One end of a robot's elbow barrel is open, so that a motor's plugs can be reached. Design the lid.

- The barrel's end is a flat machined ring, 138.5 mm outside and about 114 mm inside.
- Four M4 threads lie on a 125 mm circle, at 45° to the upright.
- Cables loop out of the barrel, up to 14 mm past the ring, within 45 mm of the axis. They must not be pinched.
- The arm swings near people and fixtures, so there should be no sharp edges or standing screw heads.
- It is taken off for service with a hex key.
- A dry indoor cell; no seal is asked for.
- 200 a year, in view, in the arm's light colour.

The cables need 14 mm of room, so the lid is a shallow cap 17 mm high with a 2.5 mm skin, which leaves 14.5 mm inside. It is moulded in ABS, in its final colour.

Its diameter is 138 mm, 0.25 mm inside the barrel's edge all round, so the barrel's outline runs on into the lid. The side wall leans in slightly for release from the mould, and the outer edge has a 12 mm radius.

The screw circle lies close to the rim. Each M4 screw therefore stands in a drafted well 8 mm wide that runs out through the rounded edge. The head clamps 3 mm of plastic down on the ring and stays well below the crown. The wells' inner walls, 1.8 mm thick, join the side wall and stiffen the lid at its fixings.

Toward the rim, each well meets the rounded edge at only about 36°, which would leave a bare, sharp lip. The mouths of all four wells are therefore rounded to 0.5 mm; the lip still ends some 3.5 mm above the screw head.

The gate is at the edge, away from the visible face.

CAD program (build123d, mm):

```python
"""Elbow side cover."""

import math
from build123d import *

X, Y, Z = Vector(1, 0, 0), Vector(0, 1, 0), Vector(0, 0, 1)
CLEAR = {2.5: 2.9, 3: 3.4, 4: 4.5, 5: 5.5, 6: 6.6, 8: 9, 10: 11}
DRAFT = 1.2
CAST_R = 3
SKIN = 2.5
WELL_R = 4
MOUTH_R = 0.5
ELBOW_R = 70.5
ELBOW_FAR = -60
ELBOW_SIDE_CROWN = -77
SIDE_COVER_CIRCLE = 125


def ring(centre, axis, circle, count, start=0):
    """Points on a bolt circle; angles count from X about Z, from Z about Y, and from Y about X."""
    first = X if abs(axis.Z) else Z if abs(axis.Y) else Y
    second = Y if abs(axis.Z) else X if abs(axis.Y) else Z
    turns = [math.radians(start + 360 * k / count) for k in range(count)]
    return [Vector(centre) + (first * math.cos(t) + second * math.sin(t)) * circle / 2 for t in turns]


def spun(points, plane=Plane.XY, mode=Mode.ADD, rounded=()):
    """Revolves a half section of (radius, height) about the plane's normal; rounded numbers the corners that get a cast radius."""
    with BuildSketch(Plane(plane.origin, plane.x_dir, -plane.y_dir), mode=Mode.PRIVATE) as half:
        Polygon(*points, align=None)
        if rounded:
            fillet([half.vertices().sort_by_distance((*points[k], 0))[0] for k in rounded], CAST_R)
    return revolve(half.sketch, Axis(plane.origin, plane.z_dir), mode=mode)


def lean(length):
    return length * math.tan(math.radians(DRAFT))


def cover_screws(spots, along, depth, grip=3):
    """Drafted wells for the M4 screws of a cover, down to its seat."""
    for spot in spots:
        spun([(0, -1), (CLEAR[4] / 2, -1), (CLEAR[4] / 2, grip), (WELL_R, grip), (WELL_R + lean(depth), depth + grip), (0, depth + grip)], Plane(Vector(spot), z_dir=-along), Mode.SUBTRACT)


def cover_bosses(spots, along, depth):
    """Leaves a drafted boss round each well in the room under a cover."""
    for spot in spots:
        spun([(0, 0), (WELL_R + 1.8, 0), (WELL_R + 1.8 + lean(depth), depth), (0, depth)], Plane(Vector(spot), z_dir=-along), Mode.SUBTRACT)


r = ELBOW_R - 1.5
high = ELBOW_FAR - ELBOW_SIDE_CROWN
edge = 12
circle = SIDE_COVER_CIRCLE

spots = ring((0, 0, 0), Z, circle, 4, 45)

def shell(inset):
    with BuildPart(mode=Mode.PRIVATE) as solid:
        spun([(0, 0), (r - inset, 0), (r - inset - 2 * lean(high - inset), high - inset), (0, high - inset)])
        fillet(solid.edges().sort_by(Axis.Z)[-1], edge - inset)
    return solid.part

with BuildPart() as cover:
    add(shell(0))
    with BuildPart(mode=Mode.SUBTRACT):
        add(shell(SKIN))
        cover_bosses(spots, -Z, high)
    cover_screws(spots, -Z, high)
    # the wells' mouths, which would leave sharp lips in the rounded edge
    fillet([e for e in cover.edges() if e.geom_type == GeomType.BSPLINE and e.bounding_box().max.Z > high - SKIN / 2], MOUTH_R)

result = cover.part
```
